- Part of a small petrol tank, about 4 litres, on a mower that works on 45 degree banks. It closes the tank's rear and its underside.
- Datum: y forward from the tank's rear face, z up from the shelf that the tank stands on.
- Tank shell: an inverted U of 1.5 mm sheet, 297 wide inside, 87 deep, underside of its top at z 158.5. Its inside corners have a 1.5 mm radius.
- Front plate: its inner face lies at y 85.5.
- Fuel pick-up: a weight that swings on a hose and hangs down to z 8.5. It must not drag.
- Load: 3 kg of petrol, sloshing, with engine vibration.
- Must stay tight for life. 300 a year.

Petrol always stands in the tank's lowest corners, so I want as few seams there as possible. Back and floor are therefore one sheet with a single bend, and the long lower rear edge has no weld at all.

It is 1.5 mm DC01, the same thickness as the shell, so both edges melt evenly in the weld. It is laser-cut and folded to a 1.5 mm inside radius. The width is 296.6, and the upright part ends at z 158.3. This leaves 0.2 at each side and under the shell's top for the weld to fill. At the full 297 and z 158.5 it would have no play, and a shell that is folded slightly narrow would not let it slide in. The top corners are rounded 1.5 to follow the shell's bends. The floor runs forward 85.5 and meets the front plate.

The floor's underside is at z 4, so it does not chafe on the shelf and water drains from under it. Its upper face is then at 5.5, which leaves 3 mm below the pick-up's weight.

CAD program (FreeCAD, mm):

```python
"""Tank back. Back and floor in one; y from the back's outside."""

import math

import FreeCAD as App
import Part
from FreeCAD import Vector

TANK_HALF = 150
TANK_REAR = -209
TANK_FRONT = -122
TANK_H = 160
TANK_T = 1.5
TANK_FLOOR = 4
TANK_GAP = 0.2  # at each side and under the shell's top; the weld fills it


def folded(depth, top, t, x, r=None):
    """The section of a sheet, t thick, that is bent to the inside radius r."""
    r = r or t
    y, z = r + t, TANK_FLOOR + r + t  # the bend's centre

    def bend(radius):
        d = radius * math.sqrt(0.5)
        return Part.Arc(Vector(x, y - radius, z), Vector(x, y - d, z - d), Vector(x, y, z - radius)).toShape()

    outside = Part.makePolygon([
        Vector(x, y, TANK_FLOOR),
        Vector(x, depth, TANK_FLOOR),
        Vector(x, depth, TANK_FLOOR + t),
        Vector(x, y, TANK_FLOOR + t),
    ])
    back = Part.makePolygon([
        Vector(x, t, z),
        Vector(x, t, top),
        Vector(x, 0, top),
        Vector(x, 0, z),
    ])
    return Part.Face(Part.Wire(outside.Edges + [bend(r)] + back.Edges + [bend(r + t)]))


half, top = TANK_HALF - TANK_T - TANK_GAP, TANK_H - TANK_T - TANK_GAP
t, depth = TANK_T, TANK_FRONT - TANK_REAR - TANK_T

sheet = folded(depth, top, t, -half).extrude(Vector(2 * half, 0, 0))
corners = [
    e for e in sheet.Edges
    if abs(e.CenterOfMass.z - top) < 1e-3 and abs(abs(e.CenterOfMass.x) - half) < 1e-3
]

result = sheet.makeFillet(TANK_T, corners)
Part.show(result)
```
